- A cross wall inside a drone's foam fuselage, at the front end of the tail boom. Heights are from the boom's axis.
- The boom, a tube of 16 mm outside and 14 mm inside, ends against the rear face. Round it sits a socket whose 28 mm flange is glued to the same face.
- Tail loads push the socket's front end up or down with about 65 N.
- The fuselage leaves a room 60 mm wide, from 30 mm below the axis to 9 mm above. Its walls may be slotted 3 mm deeper at the sides and below, and 6 mm above. The foam bears 1.5 MPa.
- At assembly a speed controller, 13 × 5 mm in section with rounded corners, is passed forward out of the boom on its leads.
- Dry interior; 1,500 a year.

The wall passes the boom's side load into soft foam, so it needs long edges more than strength. Birch plywood of 2 mm, laser-cut, is flat, light and glues well to both foam and nylon. At 65.4 × 47.6 mm it enters the slots on all four sides. With 65 N on the lower edge, the foam sees 65/(65.4 × 2) = 0.5 MPa, a third of what it bears.

The hole on the boom's axis is 14 mm, equal to the tube's bore. The tube's 1 mm wall therefore still has a stop all round, and the controller, 13.9 mm across its diagonal before its corners are rounded, just passes. Two upright slots of 24 × 9 mm lie beside it. The outer corners are rounded to 2 mm.

CAD program (build123d, mm):

```python
"""Bulkhead. Flat, with y as the height above the boom's axis."""

from build123d import *

PLY = 2
REAR_BAY_X = 30
BOOM_BORE = 14
TRAY_SLOT = 3
CUT = Mode.SUBTRACT


def poly(plane, points, r=0):
    with BuildSketch(plane) as sketch:
        Polygon(*points, align=None)
        if r:
            fillet(sketch.vertices(), r)
    return sketch.sketch


def rect(plane, u0, u1, v0, v1, r=0):
    return poly(plane, [(u0, v0), (u1, v0), (u1, v1), (u0, v1)], r)


with BuildPart() as part:
    with BuildSketch():
        add(rect(Plane.XY, 0.3 - REAR_BAY_X - TRAY_SLOT, REAR_BAY_X + TRAY_SLOT - 0.3, -32.8, 14.8, 2))
        Circle(BOOM_BORE / 2, mode=CUT)
        with Locations((-22, -8), (22, -8)):
            SlotOverall(24, 9, rotation=90, mode=CUT)
    extrude(amount=PLY)

result = part.part
```
